Two sections of a water-cooled vacuum furnace, 1,600 in bore, stand on each other. This ring closes the top of the lower section and carries the seal. Datum: the sealing face, z = 0, on the furnace axis.

- The upper section's flange is 1,750 across. Its recess is 1,626 in diameter and 16 deep, opening to 1,630 at the mouth.
- It comes down on slings, up to 8 mm off centre, and must find its place without touching the seal.
- Seal: an O-ring of 1,640 bore and 10 cord, squeezed 20 to 25 %.
- Below, an inner wall (1,600 bore, 10 thick) and a jacket (1,700 outside, 6 thick) are joined to it gas-tight, with cooling water between them.
- Vacuum presses the joint with about 210 kN.
- Radiant heat comes from inside; the seal must stay cool.
- 400 a year.

The upper section has to centre itself before it reaches the rubber. A spigot 15 mm high and 1,623 mm across does that. Its top 10 mm taper at 30° to 1,611.5 mm, so it enters the 1,630 mm mouth even 9 mm off centre. Seated, 1.5 mm of play remains all round and 1 mm above it. The spigot also stands between the hot bore and the seal.

The O-ring's groove is 13 mm wide and 7.8 mm deep, a squeeze of 22 %. It runs from 820 to 833 mm radius, right above the water space between wall and jacket, with 37 mm of steel between.

The ring is 45 mm thick and turned from a rolled 304L ring, since a disc would waste everything inside the 1,600 mm bore. Both outer rims have 2 mm chamfers.

The model, in OpenSCAD:

```openscad
// Seat flange.

$fn = 720;

FURNACE_BORE = 1600;
GROOVE_DEPTH = 0.78;  // of an O-ring's cord
GROOVE_WIDTH = 1.3;
SHELL_SEAL = [1640, 10];  // bore, cord
SPIGOT_D = 1623;
SPIGOT_H = 15;
SPIGOT_LEAD = 10;
FLANGE_D = 1750;
FLANGE_T = 45;
CHAMFER = 2;
eps = 0.01;

// The profiles are drawn in (r, z).

module flange_profile() {
    r = FLANGE_D / 2;
    inside = FURNACE_BORE / 2;
    polygon([
        [inside, -FLANGE_T],
        [r - CHAMFER, -FLANGE_T],
        [r, -FLANGE_T + CHAMFER],
        [r, -CHAMFER],
        [r - CHAMFER, 0],
        [inside, 0]
    ]);
}

module shell_spigot(z) {
    r = SPIGOT_D / 2;
    inside = FURNACE_BORE / 2;
    // starts inside the flange, so that the two join
    polygon([
        [inside, z - 1],
        [r, z - 1],
        [r, z + SPIGOT_H - SPIGOT_LEAD],
        [r - SPIGOT_LEAD * tan(30), z + SPIGOT_H],
        [inside, z + SPIGOT_H]
    ]);
}

// The groove for an O-ring (bore, cord) in the face at z, which looks up. The ring hugs the vacuum side.
module groove(seal, z) {
    depth = GROOVE_DEPTH * seal[1];
    translate([seal[0] / 2, z - depth])
        square([GROOVE_WIDTH * seal[1], depth + eps]);
}

rotate_extrude()
    difference() {
        union() {
            flange_profile();
            shell_spigot(0);
        }
        groove(SHELL_SEAL, 0);
    }
```
